Behind the belly keys of a toy robot, one part must hold the keys and their circuit board, and keep a 70 N thumb off the switches. Datum is the middle of the keys, on the plane of four screw bosses at (±17, ±11); two 1.8 mm pins stand at (±23, 9). Round keys at x ±21.8 have 12 mm flanges, whose backs rest 0.8 mm in front of that plane and travel 0.55 mm to close a switch. A rocker turns on 3 mm trunnions, 6.4 mm in front, between 7.5 and 10.1 mm above and below the middle; its flat back lies on that axis and reaches x ±15, and its stems press at x ±7.5, needing 0.55 mm too. The board's face is 5.3 mm behind, with screws at (±22, -10.5) and (0, 11.5); its four switches, 6 mm square with 3.5 mm buttons, reach forward to 0.3 mm behind the plane. 50,000 a year.

Where the keys stop decides whether the switches live. The plate's front face lies on the boss plane, so a round key's flange lands on it after 0.8 mm, which is 0.25 mm after its switch has bottomed. For the rocker, two bars at x ±14.1 rise 5.1 mm and catch its ends just after the switch closes. The board must give by those last tenths.

Two posts, 4.7 mm high, close the trunnions' seats from behind, so the rocker needs no clips.

The plate is 56 x 29 mm and only 1.4 mm thick, since the switches stand close behind it. A rim and two ribs, 3.5 mm high and 1.2 mm thick, stiffen it and pass above and below the switches. Holes of 4.5 mm make room for the buttons. Three posts carry the board at 5.3 mm. It is moulded in ABS, parted at the front face; the pins locate it and four screws hold it.

The part in build123d (millimetres):

```python
"""Key frame."""

import math
from build123d import *

RIB = 1.2
DRAFT = 0.6  # bosses, ribs and bores
PLAY = 0.15  # a side, between mouldings
BOARD_SCREW = dict(d=2, long=6, head=3.8, high=1.6, pilot=1.6, hole=2.4, boss=4.4)
KEY_Z = 45.5
ROCKER_H = 15
ROUND_KEY_X = 21.8
ROCKER_SWITCH_X, ROCKER_PIVOT_Y, TRUNNION_D, TRUNNION_LONG = 7.5, -45.3, 3, 2.6
STEM_D = 2
ROCKER_STOP_X = 14.1
KEY_FRAME_Y, KEY_FRAME_W, KEY_FRAME_H, KEY_FRAME_T = -38.9, 56, 29, 1.4
KEY_FRAME_RIB_Z, KEY_FRAME_RIB_H = 6.5, 3.5
KEY_FRAME_SCREWS = [(sx * 17, KEY_Z + sz * 11) for sz in (1, -1) for sx in (-1, 1)]
KEY_FRAME_PINS = [(sx * 23, KEY_Z + 9) for sx in (-1, 1)]
KEY_BOARD_Y = -33.6
KEY_BOARD_SCREWS = [(-22, -10.5), (22, -10.5), (0, 11.5)]  # far apart, so that the board gives under the rocker
KEY_SWITCH_X = [-ROUND_KEY_X, -ROCKER_SWITCH_X, ROCKER_SWITCH_X, ROUND_KEY_X]
TACT_BUTTON = 3.5
TACT_TRAVEL = 0.25
KEY_GAP = 0.3  # free travel, so that no tolerance holds a switch down
KEY_STROKE = KEY_GAP + TACT_TRAVEL
ROCKER_OVERTRAVEL = 0.3
ROCKER_ARM, TRUNNION_PLAY = ROCKER_SWITCH_X + STEM_D / 2, PLAY + 0.05
ROCKER_STOP_GAP = TRUNNION_PLAY + (KEY_STROKE + ROCKER_OVERTRAVEL - TRUNNION_PLAY) * (ROCKER_STOP_X + KEY_FRAME_T / 2) / ROCKER_ARM


def slope(degrees):
    return math.tan(math.radians(degrees))


def peg(tip, root, d, draft=DRAFT):
    """A boss, pin or cored hole: d across at its tip, growing toward its root."""
    way = Vector(root) - Vector(tip)
    plane = Plane(origin=tip, z_dir=way)
    if draft:
        return Solid.make_cone(d / 2, d / 2 + way.length * slope(draft), way.length, plane)
    return Solid.make_cylinder(d / 2, way.length, plane)


def pilot(mouth, way, deep, screw):
    """The cored hole of a thread-forming screw, with its lead-in."""
    mouth, way = Vector(mouth), Vector(way)
    bottom = screw["pilot"] - 2 * (deep - screw["d"]) * slope(DRAFT)
    return [peg(mouth + way * deep, mouth, bottom), peg(mouth + way * 0.5, mouth, screw["pilot"] - 0.2, 42)]


top = KEY_BOARD_Y - KEY_FRAME_Y
with BuildPart() as frame:
    with BuildSketch():
        RectangleRounded(KEY_FRAME_W, KEY_FRAME_H, 9)
    extrude(amount=KEY_FRAME_T + KEY_FRAME_RIB_H, taper=DRAFT)
    with BuildSketch(Plane.XY.offset(KEY_FRAME_T)):  # three pockets leave a rim and two ribs
        RectangleRounded(KEY_FRAME_W - 2 * RIB, KEY_FRAME_H - 2 * RIB, 9 - RIB)
        with GridLocations(0, 2 * KEY_FRAME_RIB_Z, 1, 2):
            Rectangle(KEY_FRAME_W, RIB, mode=Mode.SUBTRACT)
    extrude(amount=KEY_FRAME_RIB_H, taper=-DRAFT, mode=Mode.SUBTRACT)
    with BuildSketch():
        with Locations(*[(x, 0) for x in KEY_SWITCH_X]):
            Circle(TACT_BUTTON / 2 + 0.5)
        with Locations(*[(-x, z - KEY_Z) for x, z in KEY_FRAME_SCREWS]):
            Circle(BOARD_SCREW["hole"] / 2)
        with Locations(*[(-x, z - KEY_Z) for x, z in KEY_FRAME_PINS]):
            Circle(1.1)
    extrude(amount=KEY_FRAME_T, mode=Mode.SUBTRACT)
    with BuildSketch():  # stops under the rocker's ends
        with GridLocations(2 * ROCKER_STOP_X, 0, 2, 1):
            Rectangle(KEY_FRAME_T, 2 * KEY_FRAME_RIB_Z)
    extrude(amount=ROCKER_PIVOT_Y + ROCKER_STOP_GAP - KEY_FRAME_Y, taper=1)
    with BuildSketch():  # posts that close the trunnions' seats
        with GridLocations(0, ROCKER_H + TRUNNION_LONG + 0.6, 1, 2):
            Rectangle(TRUNNION_D + 2.4, 1.6)
    extrude(amount=ROCKER_PIVOT_Y + TRUNNION_D / 2 + TRUNNION_PLAY - KEY_FRAME_Y, taper=1)
    for x, y in KEY_BOARD_SCREWS:
        add(peg((x, y, top), (x, y, KEY_FRAME_T), BOARD_SCREW["boss"]))
        add(pilot((x, y, top), (0, 0, -1), top, BOARD_SCREW), mode=Mode.SUBTRACT)

result = frame.part
```
